- Upright pivot under a rover's deck, on which a cross bar turns a few degrees.
- Datum: the deck's underside. The deck is ASA, 8 mm thick, with a 12 mm bore and four screw holes for M3 on a 28 mm circle; the screws come from above.
- The bar is 9.525 mm thick, its mid-plane 10 mm below the datum. It carries a plain bush of 8 mm bore, with a 15 mm flange, 1 mm thick, under the bar.
- Bar and bush need 0.3 mm of end float.
- Two rods pull the bar the same way with 500 N each.
- Ten a year, for damp and dusty fields.

Both rods add up to 1 kN, acting 10 mm below a plastic deck. The moment of 10 N m needs a broad foot, so the flange is 34.5 mm across and 4 thick, tapped for the four M3 screws. An 11.96 mm pilot above it fills the deck's bore and takes the side load.

Below the flange a 15 mm collar gives the bar its upper running face. The journal is 7.97 mm across and 10.83 long: the bar, the bush's flange and 0.3 mm of float. An M5 thread in its end holds a washer that seats on the journal and not on the bush, so tightening can't remove the float.

At the collar the hollow journal sees 1,000 × 4.9 / 46 mm³, about 107 MPa. 7075 carries that easily and saves weight over steel. The stud is turned from each end and anodised.

CAD program (CadQuery, mm):

```python
"""Bar stud."""

import math
import cadquery as cq

ROCKER_PIVOT = (-8, 202)  # under the deck
HORN_L = 30
NIP = 0.05
SPOT_DEEP = 0.5
PILOT_PLAY, PILOT_SHORT = 0.04, SPOT_DEEP + NIP
LEAD_IN = 0.5
BUSH_FLANGE_D = 15
BUSH_T = 1
HOUSING_FLANGE_D, HOUSING_FLANGE_T, HOUSING_PCD = 34.5, 4, 28
END_FLOAT = 0.3
JOURNAL_D, JOURNAL_THREAD_L = 7.97, 10
STUD_SEAT = 12
BAR_T = 9.525
LINK_Z = ROCKER_PIVOT[1] + HORN_L
BAR_Z = LINK_Z - BAR_T / 2
DECK_T = 8
DECK_TOP = 250
DECK_UNDER = DECK_TOP - DECK_T


def toward(start, length, angle):
    return start[0] + length * math.cos(math.radians(angle)), start[1] + length * math.sin(math.radians(angle))


def turned(*profile):
    """A round piece from its half section, given as (diameter, z)."""
    return cq.Workplane("XZ").polyline([(d / 2, z) for d, z in profile]).close().revolve(360, (0, 0, 0), (0, 1, 0))


def tapped_hole(d, core, deep, run_out=3):
    """A blind thread going down from z = 0, with some drilled hole under it."""
    return turned((0, 0), (0, -deep - run_out - 0.3 * core), (core, -deep - run_out), (core, -deep), (d, -deep), (d, 0))


STUD_PILOT_D = STUD_SEAT - PILOT_PLAY
BAR_COLLAR = BAR_Z + BAR_T + END_FLOAT / 2
BAR_STUD_SCREWS = [toward((0, 0), HOUSING_PCD / 2, 45 + 90 * k) for k in range(4)]
BAR_STUD = (BAR_T + BUSH_T + END_FLOAT, HOUSING_FLANGE_D, HOUSING_FLANGE_T, DECK_UNDER - BAR_COLLAR, DECK_T)


def stud_body(journal, flange_d, flange_t, face, plate):
    """z = 0 is the collar at the journal's root."""
    c, top = LEAD_IN, face + plate - PILOT_SHORT
    body = turned((0, -journal), (JOURNAL_D - 2 * c, -journal), (JOURNAL_D, c - journal), (JOURNAL_D, 0), (BUSH_FLANGE_D, 0), (BUSH_FLANGE_D, face - flange_t),
                  (flange_d, face - flange_t), (flange_d, face), (STUD_PILOT_D, face), (STUD_PILOT_D, top - c), (STUD_PILOT_D - 2 * c, top), (0, top))
    thread = tapped_hole(5, 4.2, JOURNAL_THREAD_L).rotate((0, 0, 0), (1, 0, 0), 180).translate((0, 0, -journal))
    return body.cut(thread)


result = (
    stud_body(*BAR_STUD)
    .copyWorkplane(cq.Workplane("XY", origin=(0, 0, DECK_UNDER - BAR_COLLAR)))
    .pushPoints(BAR_STUD_SCREWS)
    .hole(3)  # M3
)
```
